- Closes the left wing of a delivery drone, houses its position lamp and keeps the aileron's hinge wire in.
- Datum: x outboard from the aircraft's centre plane, y aft from the hinge line, z up from the chord plane.
- The wing ends at x 912 with a chord of 118 mm from y -90, 12.5 % thick. Its skins are 1.1 mm thick and taper outward. The last rib inside ends at x 901.5.
- The lower skin has a 2.4 mm screw hole at x 907, y -64.
- Both skins end at y -4.5. Behind them the aileron swings about the hinge wire, out to x 910.
- Hinge wire: 2 mm, at y 0, z 2, ending at x 920. It must come out for service.
- Lamp: 5.8 mm across, 20 mm long, from x 907 outward at y -38, z 2. It must be seen from outside.
- Room: the wing may reach x 1,100.
- Air load about 11 N. Rain.
- Needed: 60 a year.

The lamp must shine out and the hinge wire must come out, so this is a removable, pale shell. I print it in PA12 and leave it unpainted: the wall over the lamp is 1.1 mm thick and lets light through, and no window has to be sealed.

The tip carries the wing's section on to x 980, with the chord shrinking and the leading edge sweeping back.

A spigot reaches 10 mm into the wing. It keeps one constant section, although the skins taper, so it can be drawn straight out. One 2.2 mm tapping screw from below holds it, which is enough for 11 N.

The hinge wire ends in a blind bore 8.2 mm deep. With the tip on, the wire can't move out. With the tip off, it pulls free. The lamp sits in a 6 mm hole through the spigot, and a second hole beside it lets the printing powder out.

The part in build123d (millimetres):

```python
"""Wing tip left."""

import math
from collections import namedtuple
from functools import cache
from build123d import *

ADD, CUT, KEEP = Mode.ADD, Mode.SUBTRACT, Mode.INTERSECT
SIDES = (1, -1)  # upper, lower face
BOND = 0.15  # play between the spigot and the skins
PLY_THIN = 3
SMALL_PILOT = 1.7
Foil = namedtuple("Foil", "plan thickness camber hinge_z")  # plan rows: x, leading edge, chord
ROOT_X, KINK_X, TIP_X = 208, 608, 912
WING = Foil(((ROOT_X, -159, 219), (KINK_X, -139, 187), (TIP_X, -90, 118)), 0.125, 0.02, 2)
TIP_ROWS = [WING.plan[-1], (930, -85, 112), (950, -74, 99), (968, -56, 79), (980, -32, 54)]
SKIN_T = 1.1
CORE = SKIN_T + BOND
SHOULDER = 10
WEB_Y = -12
TIP_SCREW = (TIP_X - SHOULDER / 2, -64)  # the tip comes off, and frees the hinge wire
LAMP_Y = -38
HINGE_WIRE = 2


def block(xs, ys, zs, mode=ADD):
    with Locations(tuple(sum(span) / 2 for span in (xs, ys, zs))):
        Box(*(abs(b - a) for a, b in (xs, ys, zs)), mode=mode)


def post(d, start, end, mode=ADD):
    start, end = Vector(start), Vector(end)
    with Locations(Plane((start + end) / 2, z_dir=end - start)):
        Cylinder(d / 2, (end - start).length, mode=mode)


def bore(d, start, end):
    post(d, start, end, CUT)


def across(y):
    """The plane across the aircraft at station y: its u is x, its v is z, and it faces forward."""
    return Plane.XZ.offset(-y)


def faired(rows, count):
    """Rows at even steps, on curves that pass through the given ones and never overshoot them."""
    steps = [math.hypot(b[0] - a[0], max(abs(v - u) for u, v in zip(a[1:4], b[1:4]))) for a, b in zip(rows, rows[1:])]
    rates = [[(v - u) / h for u, v in zip(a, b)] for a, b, h in zip(rows, rows[1:], steps)]
    slopes = [rates[0], *([2 * p * q / (p + q) if p * q > 0 else 0 for p, q in zip(a, b)] for a, b in zip(rates, rates[1:])), rates[-1]]
    out = []
    for i in range(count):
        s, k = i * sum(steps) / (count - 1), 0
        while k < len(steps) - 1 and s > steps[k]:
            s, k = s - steps[k], k + 1
        t, h = s / steps[k], steps[k]
        out.append([(1 + 2 * t) * (1 - t) ** 2 * a + t * (1 - t) ** 2 * h * p + t * t * (3 - 2 * t) * b + t * t * (t - 1) * h * q
                    for a, b, p, q in zip(rows[k], rows[k + 1], slopes[k], slopes[k + 1])])
    return out


def foil_z(foil, u, chord, side):
    """Height of the upper (1) or lower (-1) face at the share u of the chord: a four-digit NACA section with a blunt edge."""
    half = 5 * foil.thickness * (0.2969 * u ** 0.5 - 0.126 * u - 0.3516 * u ** 2 + 0.2843 * u ** 3 - 0.1036 * u ** 4)
    camber = foil.camber * (1 - ((u - 0.4) / (0.4 if u < 0.4 else 0.6)) ** 2)
    return (camber + side * half) * chord + side * 0.45 * u ** 4


def station(foil, x):
    """x, leading edge and chord there."""
    a, b = foil.plan[:2] if x < foil.plan[1][0] else foil.plan[1:]
    return tuple(u + (v - u) * (x - a[0]) / (b[0] - a[0]) for u, v in zip(a, b))


def foil_edge(foil, row, side, inset, aft):
    x, lead, chord = row
    points = [Vector(x, lead + inset, 0)]
    for k in range(1, 13):
        u = aft * (k / 12) ** 2
        z = foil_z(foil, u, chord, side)
        inward = Vector(0, (foil_z(foil, u + 1e-5, chord, side) - z) / (1e-5 * chord), -1).normalized() * side
        points.append(Vector(x, lead + u * chord, z) + inward * inset)
    ends = [Vector(0, 0, side * abs(points[1].Z)), (points[-1] - points[-2]) * 1.04]
    return Edge.make_spline(points, ends, parameters=list(range(13)), scale=False)


def foil_wire(foil, row, inset=0, side=0, skirt=0):
    """A whole section, or its upper or lower half with a skirt past the chord plane. Inner sections stop short of the trailing edge."""
    aft = 0.86 if inset > 0 or side else 1
    if not side:
        upper, lower = (foil_edge(foil, row, s, inset, aft) for s in SIDES)
        return Wire([upper, Edge.make_line(upper @ 1, lower @ 1), lower])
    edge = foil_edge(foil, row, side, inset, aft)
    nose, tail = edge @ 0, edge @ 1
    path = [tail, Vector(tail.X, tail.Y, -side * skirt), *([nose + Vector(0, -0.06 * skirt, -side * skirt)] if skirt else []), nose]
    return Wire([edge, *(Edge.make_line(a, b) for a, b in zip(path, path[1:]))])


def ahead_of(y):
    """Keeps what lies ahead of y."""
    split(bisect_by=across(y))


def straight_spigot(foil, x, inset):
    """It keeps the section at x, so that it can be drawn out of a tapered skin."""
    return Solid.extrude(Face(foil_wire(foil, (x + 1, *station(foil, x)[1:]), inset)), (-SHOULDER - 1, 0, 0))


@cache
def make_wing_tip_left():
    rows = faired(TIP_ROWS, 8)
    with BuildPart() as spigot:
        add(straight_spigot(WING, TIP_X, CORE))
        ahead_of(WEB_Y + PLY_THIN)
    with BuildPart() as room:
        add(Solid.make_loft([foil_wire(WING, row, 1.1) for row in rows[:-2]]))
        block((TIP_X + 5, rows[-1][0]), (-100, -6), (-20, 20), KEEP)
    with BuildPart() as tip:
        add(Solid.make_loft([foil_wire(WING, row) for row in rows]))
        add(spigot.part)
        add(room.part, mode=CUT)
        for y in (LAMP_Y, LAMP_Y - 15):  # for the lamp, and for the powder
            bore(6, (TIP_X - SHOULDER - 1, y, WING.hinge_z), (TIP_X + 6, y, WING.hinge_z))
        bore(HINGE_WIRE + 0.2, (TIP_X - 1, 0, WING.hinge_z), (TIP_X + 8.2, 0, WING.hinge_z))
        bore(SMALL_PILOT, (*TIP_SCREW, -20), (*TIP_SCREW, 20))
    return tip.part


result = make_wing_tip_left()
```
